The bell top joins shaft, magnet ring and propeller of a quadcopter motor. This one is for the rotors that turn anticlockwise seen from above; 10,000 a year.

Heights above the motor's mounting face:
- Shaft, 4.025 mm where it is pressed in, from 21.2 to 26.4.
- Steel ring, bore 25.9 mm, outside 27.9 mm, top at 20.2.
- Fourteen magnets inside the ring, each 20° of arc, tops at 18.7. They must be evenly spaced when bonded.
- Stator, 22 mm across, with coils up to 20.2; bearing tube top at 20.7, with a spring washer 0.5 mm high on the bearing.
- Propeller nut: M6 × 1, end face at 28, thread depth 10.5 mm. It must not work loose in flight.
- Thrust 8.5 N, torque up to 0.15 N m, 10,200 rpm. The coils need air.

Everything here must run true to one axis, so the part is turned from 6061-T6 bar; vents and magnet gaps are then milled.

The stud is M6, 9 mm long, above an 11 mm seat. Its thread is right-hand: on an anticlockwise rotor, drag turns the nut tighter. Thread relief leaves a 4.7 mm neck, where 0.15 N m gives about 7 MPa. The shaft hole stops 1.6 mm below the seat, so the neck stays solid.

The ring fits on a 25.96 mm spigot, 0.06 mm tight, and meets a shoulder at 20.2. The grip is only about 1 mm long, so the spigot needs a close tolerance and retaining compound.

Below it, a comb 1.5 mm deep has fourteen gaps of 4.6 mm that receive the magnet ends and space them. Five vents between 6.5 and 11.9 mm radius open over the coils. Spokes 2.4 mm wide remain between them.

The model, in CadQuery:

```python
"""Bell top RH. Its stud is cut right-hand, for the anticlockwise rotors."""

import cadquery as cq

BEARING_BORE = 4
STACK_H = 12
STACK_Z = 6.7
MAGNETS = 14
COMB_D, COMB_H, COMB_GAP = 25.7, 1.5, 4.6  # teeth on the bell top that space the magnets
BELL_D = 27.9
RING_BORE = 25.9
RING_TOP = 20.2
PRESS = 0.06
BELL_RECESS_D, BELL_UNDER, BELL_RIM, BELL_CROWN, SEAT_D, SEAT_Z = 24, 21.2, (13.2, 22), 25, 11, 28
STUD_D = 6
STUD_L = 9
RELIEF_D = 4.7
RELIEF_L = 1.6
VENTS, VENT_R, SPOKE_W, VENT_CORNER = 5, (6.5, 11.9), 2.4, 1.6
SHAFT_Z = (-2.4, 26.4)
LEAD_IN = 0.3


def turned(points):
    """A solid of revolution about z from its half section (r, z)."""
    return cq.Workplane("XZ").polyline(points).close().revolve(360, (0, 0, 0), (0, 1, 0))


def vents(z, height):
    plane = cq.Workplane("XY", origin=(0, 0, z))
    spokes = plane.polarArray(VENT_R[1], 0, 360, VENTS).rect(VENT_R[1], SPOKE_W).extrude(height)
    ring = plane.circle(VENT_R[1]).circle(VENT_R[0]).extrude(height)
    return ring.cut(spokes).edges("|Z").fillet(VENT_CORNER)


spigot, foot, tip, hole = (RING_BORE + PRESS) / 2, STACK_Z + STACK_H, SEAT_Z + STUD_L, BEARING_BORE / 2
bell = turned([
    (0, SHAFT_Z[1]), (hole, SHAFT_Z[1]), (hole, BELL_UNDER + LEAD_IN), (hole + LEAD_IN, BELL_UNDER),
    (BELL_RECESS_D / 2, BELL_UNDER), (BELL_RECESS_D / 2, foot - COMB_H),
    (COMB_D / 2, foot - COMB_H), (COMB_D / 2, foot), (spigot, foot + LEAD_IN), (spigot, RING_TOP),
    (BELL_D / 2, RING_TOP), (BELL_D / 2, BELL_UNDER), BELL_RIM,
    (SEAT_D / 2, BELL_CROWN), (SEAT_D / 2, SEAT_Z), (RELIEF_D / 2, SEAT_Z),
    (RELIEF_D / 2, SEAT_Z + RELIEF_L), (STUD_D / 2, SEAT_Z + RELIEF_L),
    (STUD_D / 2, tip - 0.7), (STUD_D / 2 - 0.7, tip), (0, tip),
])
bell = bell.cut(vents(BELL_UNDER, SEAT_Z - BELL_UNDER))

# a gap in the comb for the end of each magnet
gaps = (
    cq.Workplane("XY", origin=(0, 0, foot))
    .polarArray(COMB_D / 2, 0, 360, MAGNETS)
    .rect(COMB_GAP, COMB_GAP)
    .extrude(-COMB_H)
)
result = bell.cut(gaps)
```
